A pair of these carries the tail of a duct crawler.
- Fixed spindle: 8 mm dia, its axis 10 above a flat floor.
- Width for each: from a skid's face 4 off the centre plane to a side plate at 22.5.
- A steel bar passes 11 above the spindle's axis and 11.5 in front of it.
- Load: up to 20 N each, at 1 m/s either way.
- When the crawler turns, the tail slides sideways and should do so easily.
- Floors are flat sheet or round duct from 300 mm diameter, with grit and lint. No lubrication.
- 200 a year.

Acetal slides well both on the spindle and sideways on sheet metal, so it needs neither bush nor grease. At 1 m/s the bore rubs at 0.4 m/s. Spread over the whole bore, the load gives 20 / (8 × 18) = 0.14 MPa, or 0.06 MPa m/s, against about 0.1 for dry acetal in steady running. But a roller that stood on its inner end would have only a few millimetres of the bore to carry it. Over 4 mm that is 20 / (8 × 4) = 0.6 MPa, or 0.25 MPa m/s, which is too much.

So each roller has a crown of its own. The diameter is 20 in the middle, set by the axis height, and falls to 18 at both ends along an arc of 41 mm radius. On a flat floor the roller touches at its middle, which spreads the load along the bore, and its edges stay clear when the tail slides sideways.

One crown across both rollers, 20 at the inner ends and 18 at the outer, would stand on those inner ends on a flat floor. It would also fail in the smallest round duct: the floor there rises 1.6 mm across each roller, which would fall only 1, so the rollers would ride on their sharp outer edges and scrape. With its own crown, each touches a 300 mm duct 5 mm outside its middle, still 4 short of the edge. The pressure in the bore centres over that point, so it falls from the outer end to nothing over about 3 × 4 = 12 mm. That gives 20 / (8 × 12) = 0.21 MPa, or 0.08 MPa m/s, on average, but twice as much at the outer end: 0.42 MPa, or 0.17 MPa m/s, which is too much for steady running. Long use in small ducts therefore wears that end of the bore first, and a roller that begins to wobble should be turned end for end.

Each is 18 long, which leaves 0.5 mm of end play in its space. The 8.2 bore runs loose enough on the 8 mm spindle to tolerate dust. Crown, bore and parting off take one chucking from bar. Both rollers are the same piece, which fits either way round.

CAD program (OpenSCAD, mm):

```openscad
// Roller, drawn upright: its axis is Z, and one end lies at z = 0.

$fn = 96;

ROLLER_D = 20;
ROLLER_END_D = 18;
ROLLER_L = 18;
ROLLER_BORE = 8.2;

CROWN_H = (ROLLER_D - ROLLER_END_D) / 2;
CROWN_R = (pow(ROLLER_L / 2, 2) + pow(CROWN_H, 2)) / (2 * CROWN_H);
CROWN_A = asin(ROLLER_L / 2 / CROWN_R);
CROWN_STEPS = 24;

// the crown, highest in the middle
crown = [
    for (i = [0 : CROWN_STEPS])
        let (a = CROWN_A * (2 * i / CROWN_STEPS - 1))
        [ROLLER_D / 2 - CROWN_R + CROWN_R * cos(a), ROLLER_L / 2 + CROWN_R * sin(a)]
];

module roller() {
    rotate_extrude()
        polygon(concat(
            crown,
            [[ROLLER_BORE / 2, ROLLER_L], [ROLLER_BORE / 2, 0]]
        ));
}

roller();
```
